On the port side, a drone's sloping tail panel comes down onto a boom. This piece joins them. Datum: centre of the boom's flat top, at the panel's leading edge; y aft, z up, in mm.
- Boom: aluminium tube, wall 1.3; top 50 wide with rounded edges, flat for 41. Screws come up from inside it, M4, at y 2 and 118.
- Cable hole in the boom: Ø22 at y 52. A servo lead goes through it into the panel.
- Panel: chord 138, symmetric, 12.5 per cent thick, skins 0.4. It ends 59 inboard at z 24, and rises inboard at 24°.
- Its spar, Ø10, lies 25 behind the leading edge and sticks out 38 past the skins.
- Air load on the panel: about 50 N.
- Outdoors; 60 a year.

One end is an aerofoil at 24 degrees, the other a flat foot, and a cable has to pass through both. At 60 a year I sinter that in nylon, which needs no tool and allows the hollow inside.

The foot is 44 wide, which uses all of the boom's flat, and 168 long, so it reaches past both screws. At 13 mm high it takes 10 mm deep holes for threaded inserts, since screws cut into nylon would wear.

At the panel, a 12 mm spigot goes between the skins with 0.25 mm of play. The skins are glued to it and bring most of the bending, since as a box of aluminium they are about ten times as stiff as the carbon spar. So the spigot has to carry it. At worst the 50 N act halfway along the 670 mm panel, with no help from its far end: 50 x 335 = 17 N m. The spigot's section has about 15,000 mm⁴ and reaches 8 mm from its middle, which gives 9 MPa; sintered nylon takes about 45. The spar runs on into a glued socket and takes a share as well.

A 3 mm collar under the foot drops into the boom's cable hole. It locates the piece and keeps the lead off the metal edge. Behind the spar the body is hollow for that lead.

The model, in FreeCAD:

```python
"""Port tail root. The foot of a tail panel, screwed down on the boom."""

import math
import FreeCAD as App
import Part
from FreeCAD import Vector

BOND = 0.15  # glue line
PRINT_GAP = 0.25  # round the spigots of printed pieces
PRINT_WALL = 1.6
SKIN = 0.4


class Panel:
    """A straight-tapered flying surface. X runs outboard, Y aft from the leading edge, Z is square to the chord."""

    def __init__(self, root, tip, root_chord, tip_chord, thickness, camber):
        self.root = root
        self.tip = tip
        self.root_chord = root_chord
        self.tip_chord = tip_chord
        self.thickness = thickness  # share of the chord, NACA four-digit section
        self.camber = camber

    def chord(self, x):
        return self.root_chord + (self.tip_chord - self.root_chord) * (x - self.root) / (self.tip - self.root)


TAIL = Panel(70, 740, 138, 138, 0.125, 0)
TAIL_LE_Y, TAIL_Z, TAIL_SLOPE = 1052, 502, 24
CAMBER_AT = 0.4
TIP_SPIGOT = 12
TAIL_SPAR = (25, 0, 10, 8, 28, 778)
TAIL_WAY_Y = 52
ROOT_FOOT = (44, 168, 13)  # width, length, height of the tail's foot on the boom
ROOT_SCREW_Y = (TAIL_LE_Y + 2, TAIL_LE_Y + 118)
BOOM_X, BOOM_TOP = 735, 177
BUSH_D = 22
BUSH_L = 3
BUSH_WALL = 1.2


def inset(curve, u, station, depth):
    """The point that lies depth under a skin, square to it, in the plane of its section. Points of sections are complex numbers."""
    along = curve(u + 1e-4, station) - curve(u - 1e-4, station)
    inward = 1j * along / abs(along)
    lean = ((curve(u, station + 0.5) - curve(u, station - 0.5)) / inward).real
    return curve(u, station) + inward * depth * math.hypot(1, lean)


def solve(f, low, high):
    """Where f changes its sign between low and high."""
    for _ in range(36):
        middle = (low + high) / 2
        low, high = (middle, high) if (f(middle) > 0) == (f(low) > 0) else (low, middle)
    return low


def spread(a, b, steps):
    return [a + (b - a) * k / steps for k in range(steps + 1)]


def loop(*runs):
    """A closed wire: a spline through each run of points, and straight lines from run to run."""
    edges = []
    for run, after in zip(runs, runs[1:] + runs[:1]):
        spline = Part.BSplineCurve()
        spline.interpolate(Points=run, Parameters=[float(k) for k in range(len(run))])
        edges.append(spline.toShape())
        if (run[-1] - after[0]).Length > 1e-6:
            edges.append(Part.makeLine(run[-1], after[0]))
    return Part.Wire(edges)


def rectangle(x0, x1, y0, y1, z, radius):
    """A closed wire at height z, with rounded corners."""
    centres = [(x1 - radius, y1 - radius), (x0 + radius, y1 - radius), (x0 + radius, y0 + radius), (x1 - radius, y0 + radius)]
    arcs = [
        Part.makeCircle(radius, Vector(x, y, z), Vector(0, 0, 1), 90 * k, 90 * k + 90)
        for k, (x, y) in enumerate(centres)
    ]
    edges = []
    for arc, after in zip(arcs, arcs[1:] + arcs[:1]):
        edges += [arc, Part.makeLine(arc.Vertexes[-1].Point, after.Vertexes[0].Point)]
    return Part.Wire(edges)


UPPER, LOWER = 1, -1


def aerofoil(u, side, chord, thickness, camber):
    """Y and the height from the chord plane; u runs from the trailing edge (-1) to the leading edge (0). The trailing edge is as thick as two skins."""
    s = u * u
    half = 5 * thickness * (-0.2969 * u - 0.126 * s - 0.3516 * s ** 2 + 0.2843 * s ** 3 - 0.1036 * s ** 4)
    mean = camber * (1 - ((s - CAMBER_AT) / (CAMBER_AT if s < CAMBER_AT else 1 - CAMBER_AT)) ** 2)
    return complex(chord * s, half + side * mean + (SKIN + 0.06) * s)


def panel_curve(panel, side):
    return lambda u, x: aerofoil(u, side, panel.chord(x), panel.thickness * panel.chord(x), panel.camber * panel.chord(x))


def skin_run(curve, side, x, depth=0.0, start=-1.0, end=-0.0):
    points = []
    for u in spread(start, end, 24):
        p = inset(curve, u, x, depth)
        points.append(Vector(x, p.real, side * p.imag * (u < 0)))
    return points


def under(curve, x, y, depth=0.0):
    """The u of a section at which the layer depth under the skin passes Y."""
    return solve(lambda u: inset(curve, u, x, depth).real - y, -1.05, 0)


def section_runs(curves, x, depth=0.0):
    """A whole section, as far back as it is still 3 thick."""
    upper, lower = curves
    last = None
    if depth:
        last = inset(upper, solve(lambda u: inset(upper, u, x, depth).imag + inset(lower, u, x, depth).imag - 3, -1, -0.5), x, depth).real
    top, bottom = [
        skin_run(c, side, x, depth, under(c, x, last, depth) if last else -1)
        for c, side in ((upper, UPPER), (lower, LOWER))
    ]
    return top, top[-1:] + bottom[-2::-1]


def room_runs(curves, x, depth, first, last):
    """The room inside a printed section, between two shares of its chord."""
    top, bottom = [
        skin_run(c, side, x, depth, -math.sqrt(last), -math.sqrt(first))
        for c, side in zip(curves, (UPPER, LOWER))
    ]
    return top, bottom[::-1]


def curves_of(panel):
    return panel_curve(panel, UPPER), panel_curve(panel, LOWER)


def panel_body(panel, first, last, depth=0.0):
    return Part.makeLoft([loop(*section_runs(curves_of(panel), x, depth)) for x in (first, last)], True, True)


def tail_room(first, last):
    """The hollow behind the spar in the tail's printed joints."""
    wire = loop(*room_runs(curves_of(TAIL), first, SKIN + PRINT_GAP + PRINT_WALL, 0.25, 0.68))
    return Part.Face(wire).extrude(Vector(last - first, 0, 0))


def bush(x, y):
    """A collar under z = 0 that locates its piece in a cable hole of the boom, and the way through it."""
    base = Vector(x, y, -BUSH_L)
    collar = Part.makeCylinder(BUSH_D / 2 - PRINT_GAP, BUSH_L, base)
    collar = collar.makeChamfer(0.5, [e for e in collar.Edges if e.CenterOfMass.z < -BUSH_L + 0.1])
    return collar, Part.makeCylinder(BUSH_D / 2 - PRINT_GAP - BUSH_WALL, BUSH_L + 4, base)


TAIL_AT = App.Placement(Vector(0, TAIL_LE_Y, TAIL_Z), App.Rotation(Vector(0, 1, 0), TAIL_SLOPE))
ROOT_AT = App.Placement(Vector(BOOM_X, TAIL_LE_Y, BOOM_TOP), App.Rotation())

panel = (ROOT_AT.inverse() * TAIL_AT).toMatrix()
width, length, height = ROOT_FOOT
middle = TAIL.root_chord / 2 - 2

sections = []
for z, less in ((0, 0), (height, 9)):
    x, y = (width - less) / 2, (length - less) / 2
    sections.append(rectangle(-x, x, middle - y, middle + y, z, 14 - less / 2))
root = Part.makeLoft(sections, True, True)

root = root.multiFuse([
    panel_body(TAIL, TAIL.tip, TAIL.tip + 60).transformed(panel),
    panel_body(TAIL, TAIL.tip - TIP_SPIGOT, TAIL.tip, SKIN + PRINT_GAP).transformed(panel),
]).removeSplitter()

# only what stands above the boom
root = root.common(Part.makeBox(200, 200, 100, Vector(-100, -25, 0))).removeSplitter()

spar = Part.makeCylinder(TAIL_SPAR[2] / 2 + BOND, 80, Vector(TAIL_SPAR[5] + 1 - 80, TAIL_SPAR[0], TAIL_SPAR[1]), Vector(1, 0, 0))
root = root.cut(spar.transformed(panel))
root = root.cut(tail_room(TAIL.tip - TIP_SPIGOT - 1, TAIL.tip + 56).transformed(panel))

collar, way_in = bush(0, TAIL_WAY_Y)
root = root.fuse(collar).removeSplitter()
root = root.cut(way_in)

lead_way = Part.Face(rectangle(-15, 12, 36, 108, PRINT_WALL, 5)).extrude(Vector(0, 0, height - 5))  # way for the servo's lead
root = root.cut(lead_way)

for y in ROOT_SCREW_Y:
    root = root.cut(Part.makeCylinder(5 / 2, 10, Vector(0, y - TAIL_LE_Y, 0)))

result = root.removeSplitter()
Part.show(result)
```
